- Job: carry one bought strap retractor that holds a wheelchair to a leg trainer's floor bar.
- Datum: the top face of the floor bar, a stainless 304 tube 25 mm high with 2 mm walls. A 16 mm hole goes through both its walls.
- A plastic cover lies over the bar, its top 13 mm above the datum, with a 24 mm opening for the post.
- The retractor's base rests 20 mm above the datum. It is 6 mm thick and held by an M10 × 25 bolt with a 2.5 mm washer.
- The strap pulls level with 500 N, 35 mm above the datum.
- Indoors, near the floor, wet when mopped.
- 800 a year.

A short post welded only to the tube's 2 mm top wall would bend that wall. I turn a 15.8 mm spigot that passes through both walls, so the pull becomes a couple across the tube's height. It stops 0.5 mm short of the lower face, which leaves a seat for the weld.

Above the tube the post is 22 mm in diameter. That gives a shoulder to stand on, a seat for the retractor, and 1 mm all round in the cover's opening.

The M10 thread runs 22 mm deep, and the bolt uses 16.5 mm of it. The thread reaches 2 mm into the spigot, which is the weakest place: 500 N × 35 mm on a 15.8 mm section with a 10 mm bore gives 54 MPa.

Stainless 304 matches the tube for welding and needs no coating against mop water.

The model, in CadQuery:

```python
"""Retractor post."""

import cadquery as cq

RAIL = (40, 25, 2)
POST_D = 22
POST_H = 20
POST_SPIGOT = 16
POST_TAP = 22

spigot, foot, tapped = POST_SPIGOT / 2 - 0.1, 0.5 - RAIL[1], POST_H - POST_TAP
post = (
    cq.Workplane("XZ")
    .polyline([
        (0, foot), (spigot - 0.5, foot), (spigot, foot + 0.5), (spigot, 0),
        (POST_D / 2, 0), (POST_D / 2, POST_H - 0.5), (POST_D / 2 - 0.5, POST_H),
        (5, POST_H), (5, tapped), (4.25, tapped), (4.25, tapped - 5), (0, tapped - 7.5),
    ])
    .close()
    .revolve(360, (0, 0, 0), (0, 1, 0))
)

result = post
```
